Each guide roller of a linear carriage turns on a stud. This one sets the roller's place and needs no adjustment.

Take the roller's upper face as zero, with up positive. The roller has an 8 mm bore, is 11 mm wide, and its inner ring is 12.5 mm across. Below it lies a 0.5 mm shim, then a strip 3 mm thick that is fast to the carriage. A countersunk M4 x 10 screw comes up through the strip on the roller's axis and must clamp the inner ring.

Above, the carriage has a 10 mm hole from +0.5 to +12.5 mm. A plate may be bolted over its upper end.

Allow 100 N in work, along the axis or across it. Indoors and dry; 1,400 a year.

The roller needs a true axis held at both ends: in the carriage's hole above and on the strip below. I turn seat, shank and thread in one chucking, so they share that axis, in stainless 303.

The shank is 9.98 mm in the 10 mm hole. It is 11.5 mm long and ends 1 mm below the carriage's face, clear of any plate. The step down to the 7.98 mm seat forms a shoulder on the roller's inner ring.

The seat is 11.3 mm long, 0.2 mm less than roller and shim together. The screw therefore clamps the ring, and the strip never bottoms on the stud.

The M4 thread is 8 mm deep, and the screw enters 6.8 mm. At 100 N along the axis the screw's stress area of 8.8 mm² sees about 11 MPa.

CAD program (FreeCAD, mm):

```python
"""Fixed stud."""

import FreeCAD as App
import Part
from FreeCAD import Vector

PITCH = {3: 0.5, 4: 0.7, 5: 0.8}
CORE = {3: 2.5, 4: 3.3, 5: 4.2}
RUN_OUT = 2.5  # pitches of drilled hole under a blind thread
LEAD_IN = 0.3  # chamfer of bores, spigots and shaft ends
ROD_Z = 40
SHAFT_PLAY = 0.02
STUD_D = 10
STUD_TOP = 57
STUD_THREAD = 8
STUD_SHORT = 0.2  # the stud ends short of the strip, so that its screw clamps the roller
ROLLER_BORE = 8
ROLLER_W = 11
SHIM_T = 0.5
ROLLER_Z = ROD_Z - ROLLER_W / 2
Z = Vector(0, 0, 1)


def hole(d, depth, origin, direction):
    return Part.makeCylinder(d / 2, depth, origin, direction)


def tapped(m, depth, origin, direction):
    thread = hole(m, depth, origin, direction)
    core = hole(CORE[m], depth + RUN_OUT * PITCH[m], origin, direction)
    return thread.fuse(core)


STUD_SEAT_L = ROLLER_W + SHIM_T - STUD_SHORT
STUD_SHANK_L = STUD_TOP - ROLLER_Z - ROLLER_W

shank = Part.makeCylinder((STUD_D - SHAFT_PLAY) / 2, STUD_SHANK_L)
seat = Part.makeCylinder((ROLLER_BORE - SHAFT_PLAY) / 2, STUD_SEAT_L, Vector(0, 0, -STUD_SEAT_L))
piece = shank.fuse(seat).removeSplitter()
ends = [
    e
    for e in piece.Edges
    if isinstance(e.Curve, Part.Circle)
    and (abs(e.CenterOfMass.z + STUD_SEAT_L) < 1e-4 or abs(e.CenterOfMass.z - STUD_SHANK_L) < 1e-4)
]
piece = piece.makeChamfer(LEAD_IN, ends)
piece = piece.cut(tapped(4, STUD_THREAD, Vector(0, 0, -STUD_SEAT_L), Z))

result = piece.removeSplitter()
Part.show(result)
```
